We need a cover for the electronics of a small indoor quadcopter. It comes off without tools and survives crashes in the cold. Datum: floor z = 0, origin midway between four motors at x, y = ±28.3, nose toward -y.

Round each motor stands a guard ring whose lip reaches 20.75 mm radius at z = 25. The frame offers ledges at z = 23.4, from 21.3 to 22.8 mm off each motor axis. At y = 0 on both sides a 1.6 mm peg points outward at z = 19.3, ending at x = ±26.5. Round each peg's root is a tooth 2.8 mm wide, ramped on top, flat below at z = 18.4, with its tip at x = ±24.1.

The electronics reach z = 25.1, and the camera's leads arch up to about z = 27.5 on the centreline near y = -16. A 0.7 mm aerial wire climbs from them and leaves at x = 0, y = 14.6. The camera's 10 mm lens has its front at y = -36.9, z = 17.7 and looks 15 degrees up; keep its view free. We'll build 20,000 a year.

The frame already has a peg and a tooth at each side, so the cover can be its own clip. I mould it in impact-grade PP with a 1 mm wall, which lets a flap bend over the tooth again and again.

Each flap has a notch open at the bottom. A 1.8 mm throat guides it down the peg, and a 3 mm window above catches the tooth on a ledge at either side of the throat. The tooth stands 0.6 mm past the flap's inner face, so drawing the flap out by that much frees it. The notches face sideways and need two slides in the mould.

Four round cuts of 21.8 mm radius leave about 1 mm to the guard lips, and the skirts along them stand on the ledges. The deck is at z = 26.6. A spine rises to 32.6 and gives the aerial room to bend before it leaves through a 1.7 mm hole. The front edge ends behind the lens's face. The wings carry shallow sunk panels.

CAD program (CadQuery, mm):

```python
"""Canopy."""

from math import radians, sqrt, tan
import cadquery as cq

WHEELBASE = 80
ARM = WHEELBASE / 2 / sqrt(2)
ROTORS = {"rear right": (-1, 1, -1, 74), "front right": (-1, -1, 1, 46), "rear left": (1, 1, 1, 79), "front left": (1, -1, -1, 85)}
PEG_D = 1.6
PEG_Z = 19.3
TOOTH_W = 2.8
TOOTH_H = 1.9
TOOTH_Z = PEG_Z - PEG_D / 2 - 0.1
SEAT_Z = 23.4
CANOPY_WALL, DECK_Z, DECK_EDGE, SKIRT_R, SKIRT_DRAFT = 1, 26.6, 0.5, 21.8, 1.5
NOSE_Y, NOSE_DIP, TAIL_Y = -33.6, 0.8, 31.8
WING_X, FLAP_X, FLAP_Z, NOTCH_PLAY = 23.4, 24.7, 17.2, 0.1
FLAP_SLOPE = (FLAP_X - WING_X) / (DECK_Z - FLAP_Z)
CANOPY_ROWS = [(-35, 20.9, 22.1, 7.6), (-28, 24.4, 26, 7.8), (-21, 26.2, 28.7, 8.2), (-14, DECK_Z, 30.8, 8.5), (-7, DECK_Z, 32.1, 8.7), (0, DECK_Z, 32.6, 8.7),
               (7, DECK_Z, 32.2, 8.5), (14, DECK_Z, 30.9, 8.1), (21, 26.4, 29, 7.7), (28, 25.8, 27, 7.5), (35, 24.8, 25, 7.5)]
SPINE_CURVE = [(1, 0), (0.85, 0), (0.78, 0.45), (0.45, 1.25), (0, 1.3)]
RIM_LINE = [(-35, 19.5), (-28, 22.2), (-23, SEAT_Z), (23, SEAT_Z), (35, 23.6)]
PANEL_DEPTH, PANEL_FLOOR, PANEL_MARGIN, PANEL_BLEND, PANEL_SLOPE = 0.4, 0.8, 1.6, 7, 35
PANEL_FRONT, PANEL_BEND, PANEL_OUT, PANEL_REAR = (11.3, -5.8), (19.2, -2), (21.4, 5.8), (9, 14.8)
AERIAL_Y = 14.6
AERIAL_HOLE = 1.7


def duct_centres(z=0):
    return [(sx * ARM, sy * ARM, z) for sx, sy, _, _ in ROTORS.values()]


def canopy_body(wall):
    """Deck and spine as a solid, with the four ducts cut out; wall 0 is the outside, CANOPY_WALL the inside."""
    side, foot = FLAP_X + 2 + wall, FLAP_Z - 2 - wall
    sections = []
    for y, deck, crown, half in CANOPY_ROWS:
        base, width = deck - wall, half - wall / 2
        right = [(width * across, base + (crown - deck) * up) for across, up in SPINE_CURVE]
        curve = right + [(-x, z) for x, z in right[-2::-1]]
        skirt = [(-width, base), (-side, base), (-side, foot), (side, foot), (side, base), (width, base)]
        spine = cq.Edge.makeBezier([cq.Vector(x, y, z) for x, z in curve])
        rest = cq.Wire.makePolygon([cq.Vector(x, y, z) for x, z in skirt])
        sections.append(cq.Wire.assembleEdges([spine, *rest.Edges()]))
    body = cq.Workplane(obj=cq.Solid.makeLoft(sections))
    spread = 15 * tan(radians(SKIRT_DRAFT))
    for centre in duct_centres(DECK_Z - 15):
        body = body.cut(cq.Workplane(obj=cq.Solid.makeCone(SKIRT_R + wall - spread, SKIRT_R + wall + spread, 30, cq.Vector(*centre))))
    return body


def between_flaps(wall, bottom):
    """What lies between the two sloping side flaps, above the height bottom."""
    right = [(WING_X - wall + FLAP_SLOPE * (DECK_Z - z), z) for z in (bottom, DECK_Z + 10)]
    return (
        cq.Workplane("XZ")
        .polyline([*right, *[(-x, z) for x, z in right[::-1]]])
        .close()
        .extrude(CANOPY_ROWS[-1][0] - 0.5, both=True)
    )


def wing_panels(z, height, grown=0, taper=0):
    """The pair of wing panels as solids, standing on the height z."""
    outline = (
        cq.Workplane(origin=(0, 0, z))
        .moveTo(*PANEL_REAR)
        .lineTo(*PANEL_FRONT)
        .lineTo(*PANEL_BEND)
        .lineTo(*PANEL_OUT)
        .radiusArc(PANEL_REAR, SKIRT_R + PANEL_MARGIN)
        .close()
        .val()
    )
    bend = cq.Vector(*PANEL_BEND, z)
    panel = cq.Face.makeFromWires(outline)
    panel = panel.fillet2D(PANEL_BLEND, [corner for corner in panel.Vertices() if (corner.Center() - bend).Length < 0.01])
    panel = panel.fillet2D(0.5, [corner for corner in panel.Vertices() if (corner.Center() - bend).Length > PANEL_BLEND])
    outline = panel.outerWire()
    if grown:
        outline = outline.offset2D(grown)[0]
    return (
        cq.Workplane(origin=(0, 0, z))
        .add(outline)
        .toPending()
        .extrude(height, taper=taper)
        .mirror("YZ", union=True)
    )


def canopy_outside():
    """The solid canopy with its sunk wing panels and the aerial's hole."""
    plan = (
        cq.Workplane()
        .moveTo(-7.5, NOSE_Y)
        .threePointArc((0, NOSE_Y + NOSE_DIP), (7.5, NOSE_Y))
        .lineTo(ARM, NOSE_Y)
        .lineTo(ARM, TAIL_Y)
        .lineTo(-ARM, TAIL_Y)
        .lineTo(-ARM, NOSE_Y)
        .close()
        .extrude(DECK_Z + 10)
    )
    canopy = canopy_body(0).intersect(between_flaps(0, FLAP_Z)).intersect(plan)
    deck = canopy.faces("%BSPLINE").edges().vals()
    walls = canopy.faces("not %BSPLINE").edges().vals()
    canopy = canopy.newObject([edge for edge in walls if any(edge.isSame(other) for other in deck)]).fillet(DECK_EDGE)
    aerial = cq.Workplane(origin=(0, AERIAL_Y, DECK_Z)).circle(AERIAL_HOLE / 2).extrude(10)
    return canopy.cut(wing_panels(DECK_Z - PANEL_DEPTH, PANEL_DEPTH + 0.3, taper=-PANEL_SLOPE)).cut(aerial)


def canopy_room():
    """The hollow under the canopy, and all that lies below its skirts."""
    below = (
        cq.Workplane("YZ")
        .polyline([(RIM_LINE[-1][0], 0), *RIM_LINE[::-1], (RIM_LINE[0][0], 0)])
        .close()
        .extrude(ARM, both=True)
    )
    return (
        canopy_body(CANOPY_WALL)
        .union(below)
        .intersect(between_flaps(CANOPY_WALL, FLAP_Z - 1))
        .cut(wing_panels(DECK_Z - PANEL_DEPTH - PANEL_FLOOR, 0.8, grown=0.6))
    )


def flap_notch(start, length):
    """The notch in a flap, along x: a throat that lets the peg in from below, and above it a window for the tooth."""
    window = (
        cq.Workplane(origin=(start, 0, TOOTH_Z - NOTCH_PLAY))
        .box(length, TOOTH_W + 2 * NOTCH_PLAY, TOOTH_H + 2 * NOTCH_PLAY, centered=(False, True, False))
        .edges("|X and >Z")
        .fillet(0.3)
    )
    throat = PEG_D / 2 + NOTCH_PLAY
    entry = (
        cq.Workplane("YZ", origin=(start, 0, 0))
        .polyline([(throat + 0.4, FLAP_Z), (throat, FLAP_Z + 0.4), (throat, TOOTH_Z), (-throat, TOOTH_Z), (-throat, FLAP_Z + 0.4), (-throat - 0.4, FLAP_Z)])
        .close()
        .extrude(length)
    )
    return window.union(entry)


def make_canopy():
    return canopy_outside().cut(canopy_room()).cut(flap_notch(-ARM, 2 * ARM))


result = make_canopy()
```
